A pinion is needed for the motor of a micro servo, 300,000 a year. The motor shaft is Ø0.8, flatted to 0.65 across. Measured from the face of the motor's nose, the flat runs from 0.2 to 1.6. The pinion must turn with the shaft, and it has to pass through a 3.03 bore when the motor is fitted. It drives a nylon wheel of 47 teeth, module 0.2, 25°, shift -0.45, on an axis 5.6 away, whose face lies from 0.45 to 1.35. The ratio is 5.2:1. A fixed post stands over the shaft at 2.15 and stops the pinion if it creeps. Torque is 1.7 mN m at stall, top speed about 20,600 rpm. Teeth are greased.

The ratio to 47 teeth asks for 9, the smallest count in the train. With so few, the teeth are shifted outward by 0.35 module, which thickens their roots and leaves 0.32 of rim round the bore. Over the tips it is 2.3, so it passes the 3.03 bore.

The load is small: 1.7 mN m at 0.9 radius is 1.9 N. Moulded nylon carries that, and a cut brass pinion would only add cost.

The bore copies the flatted shaft and is 0.03 tight. The flat drives, and the press holds the pinion in place. A cone at the lower end leads the shaft in. The length of 1.4 covers the shaft's flat and overlaps the wheel's face by 0.25 at each end. The gate sits on the upper face, away from the motor's nose, and its scar has 0.55 of room under the post.

The model, in build123d:

```python
"""Motor pinion. It stands on its lower face, z = 0, which is 0.2 above the face of the motor's nose; +z points away from the motor."""

from collections import namedtuple
from math import acos, cos, pi, radians, sin, tan
from build123d import *

LEAD_IN = 0.3
Form = namedtuple("Form", "angle shift pinion_addendum wheel_addendum transfer")
Allowance = namedtuple("Allowance", "shift thinning")
Stage = namedtuple("Stage", "module pinion wheel centres form allowance", defaults=[Allowance(0, 0)])
CENTRES, MOTOR_CENTRES = 5.85, 5.6  # held to 0.02
STAGES = [  # contact ratios 1.27, 1.43, 1.37 and 1.30, and over 1.1 with the play taken up
    Stage(0.2, 9, 47, MOTOR_CENTRES, Form(25, 0.35, 0.9, 1.1, 0), Allowance(0.1, 0.15)),
    Stage(0.2, 11, 47, CENTRES, Form(22.5, 0.7, 0.9, 1.25, -0.1)),
    Stage(0.25, 12, 35, CENTRES, Form(25, 0.35, 0.95, 1.05, 0)),
    Stage(0.3, 10, 29, CENTRES, Form(25, 0.25, 0.8, 1.1, 0.1)),
]
TIP_CLEARANCE, ROOT_ROUND, THINNING = 0.2, 0.3, 0.05  # in modules
PINION_PRESS = 0.03
SEAT_PLAY = 0.05
PINION_L = 1.4
MOTOR_SHAFT_D, MOTOR_KEY = 0.8, 0.65
ON_BASE = (Align.CENTER, Align.CENTER, Align.MIN)


def polar(r, angle):
    return r * cos(angle), r * sin(angle)


def teeth(module, count, angle, shift, addendum, dedendum, thinning):
    """An involute spur gear with fully rounded roots; its first tooth points along +x."""
    alpha = radians(angle)
    pitch = module * count / 2
    base, tip, root = pitch * cos(alpha), pitch + module * (shift + addendum), pitch + module * (shift - dedendum)
    foot = root + ROOT_ROUND * module

    def half_tooth(r):
        roll = acos(min(base / r, 1))
        return (pi / 2 + 2 * shift * tan(alpha) - thinning) / count + tan(alpha) - alpha - tan(roll) + roll

    radii = [foot + (tip - foot) * k / 5 for k in range(6)]
    step = 2 * pi / count
    rising = [polar(r, -half_tooth(r)) for r in radii]
    falling = [polar(r, half_tooth(r)) for r in reversed(radii)]
    with BuildLine() as tooth:
        Spline(rising)
        ThreePointArc(rising[-1], (tip, 0), falling[0])
        Spline(falling)
        ThreePointArc(falling[-1], polar(root, step / 2), polar(foot, step - half_tooth(foot)))
    return Face(Wire([edge.rotate(Axis.Z, 360 * k / count) for k in range(count) for edge in tooth.edges()]))


def pinion_teeth(stage):
    form = stage.form
    return teeth(stage.module, stage.pinion, form.angle, form.shift, form.pinion_addendum, form.wheel_addendum + TIP_CLEARANCE, THINNING + form.transfer)


def keyed(d, across, less=0):
    """The section of a shaft with one flat, made smaller by less."""
    with BuildSketch() as key:
        Circle((d - less) / 2)
        with Locations((across - (d + less) / 2, 0)):
            Rectangle(d, d, align=(Align.MIN, Align.CENTER), mode=Mode.SUBTRACT)
    return key.sketch


outline, key = pinion_teeth(STAGES[0]), keyed(MOTOR_SHAFT_D, MOTOR_KEY, PINION_PRESS)
with BuildPart() as pinion:
    extrude(outline, amount=PINION_L, dir=(0, 0, 1))
    extrude(key, amount=PINION_L, mode=Mode.SUBTRACT)
    Cone(MOTOR_SHAFT_D / 2 + SEAT_PLAY, MOTOR_SHAFT_D / 4, LEAD_IN, align=ON_BASE, mode=Mode.SUBTRACT)

result = pinion.part
```
